Needed: 1,200 a year, for the motors of a spraying drone.

- Holds the inner rings of two bearings apart while a screw clamps them on the shaft. It turns with them at up to 3,400 rpm.
- Datum: upper face of the lower bearing. The upper bearing begins 19 mm above it.
- Inner rings: 12 mm bore, 17.1 mm outside. Nothing may touch the outer rings.
- The housing's bore round it is 24 mm and stands still.
- A wave washer, 21 mm inside, lies under the upper bearing.
- The 12 mm shaft comes in last, from above, with a 0.5 mm chamfer. By then nobody can see or reach the spacer.
- Damp air.

A plain sleeve would do the clamping, but it could lie up to 4 mm off centre in the 24 mm bore and stop the shaft. So the spacer has to centre itself.

A collar round its middle, 23.4 mm across and 3 mm wide, leaves 0.3 mm all round. The shaft's chamfer, together with a 0.4 mm chamfer at the spacer's upper mouth, finds the hole. Once the shaft is in, it holds the spacer and the collar runs clear of the housing.

The sleeve is 16 mm outside, so it bears on the inner rings only and passes through the wave washer. Its bore is 12.2 mm, and its ends are faced to 19 mm. It is turned from 303 stainless, which cuts freely and does not rust.

The model, in OpenSCAD:

```openscad
// Bearing spacer.

$fn = 96;

TOWER_TOP = 43;
BEARING = [12, 28, 8];  // 6001-2RS
BEARING_Z = [8, TOWER_TOP - BEARING[2]];
SPACER_D = 16;
SPACER_COLLAR = [23.4, 3];  // the collar centres it between the bearings

SPACER_BORE = BEARING[0] + 0.2;
SPACER_L = BEARING_Z[1] - BEARING_Z[0] - BEARING[2];
SPACER_HALF = [
    [SPACER_D / 2, 0],
    [SPACER_D / 2, (SPACER_L - SPACER_COLLAR[1]) / 2],
    [SPACER_COLLAR[0] / 2, (SPACER_L - SPACER_COLLAR[1]) / 2]
];
SPACER_MOUTH = [
    [SPACER_BORE / 2 + 0.4, SPACER_L],
    [SPACER_BORE / 2, SPACER_L - 0.4],
    [SPACER_BORE / 2, 0]
];

module spacer() {
    rotate_extrude()
        polygon(concat(
            SPACER_HALF,
            [for (i = [2:-1:0]) [SPACER_HALF[i][0], SPACER_L - SPACER_HALF[i][1]]],
            SPACER_MOUTH
        ));
}

spacer();
```
